- Carries the electrical units inside a wall cabinet. All positions are from the cabinet's centre, across / up.
- Hangs on four M8 studs at ±180 / ±215. Their collars are 16 mm across and hold it 5 mm off the cabinet's back.
- Goes in through the cabinet's opening, 476 x 476. Inside, a 6 mm earth stud on the cabinet's floor, at -140 across, reaches up to -236.
- Four screws with 21 mm washers fix the cabinet to its frame, at ±220 / 206 and ±220 / -214. They must stay reachable with the plate in place.
- Three top-hat rails, 400 long, lie at heights 130, 0 and -130, with M4 screws at ±190. Rails and units weigh 6 kg.
- An M4 earth screw at -190 / -180 must make bare-metal contact.
- A glued cable clamp, 44 x 28, sits at -196 / -65.
- Nobody can reach behind the plate. Dry, indoors; 20 a year.

Six kilograms on four studs is a light load, so 2 mm sheet will do. I take galvanised steel and leave it unpainted: it resists rust indoors, and the earth screw finds metal without masking.

The plate is 470 square, which passes the 476 opening with 3 mm a side, and the earth stud on the floor with 1 mm. That would cover the cabinet's own screws, so each corner is notched 31 x 45. The notches clear the 21 mm washers by 5.5 mm, and the stud holes at ±180 / ±215 still have full metal round them.

The studs get 9 mm holes. Since nobody reaches behind, the six rail screws and the earth screw go into self-clinching M4 nuts, pressed into 5.5 mm holes. The nuts stand 3.2 mm out at the back, inside the 5 mm that the collars leave. The outline is laser-cut, and the nut holes are drilled to size.

The part in CadQuery (millimetres):

```python
"""Mounting plate. It hangs on the cabinet's studs. Its corners leave the screws free that hold the cabinet to the frame."""

import cadquery as cq

SHEET = 2
DIN_Z = (130, 0, -130)
CLEAR = {2.5: 2.9, 3: 3.4, 4: 4.5, 5: 5.5, 6: 6.6, 8: 9, 12: 13}
PRESS_NUT = {4: (5.5, 8, 3.2), 5: (6.5, 9, 4)}  # hole, outside, height


def grid(xs, ys):
    return [(x, y) for x in xs for y in ys]


def both(v, middle=0):
    return (middle - v, middle + v)


END = "YZ"  # y and z as drawn; its normal points to +x

EARTH_STUD = (-190, -180)
PLATE_STUDS = grid(both(180), both(215))
PLATE_HALF = 235
PLATE_NOTCH = (204, 190)
DIN_SCREWS = grid(both(190), DIN_Z)

y, z = PLATE_NOTCH
upright = cq.Workplane(END).rect(2 * y, 2 * PLATE_HALF).extrude(SHEET)
result = (
    cq.Workplane(END)
    .rect(2 * PLATE_HALF, 2 * z)
    .extrude(SHEET)
    .union(upright)
    .edges("|X")
    .fillet(5)
    .pushPoints(PLATE_STUDS)
    .circle(CLEAR[8] / 2)
    .cutBlind(SHEET)
    .pushPoints([*DIN_SCREWS, EARTH_STUD])
    .circle(PRESS_NUT[4][0] / 2)
    .cutBlind(SHEET)
)
```
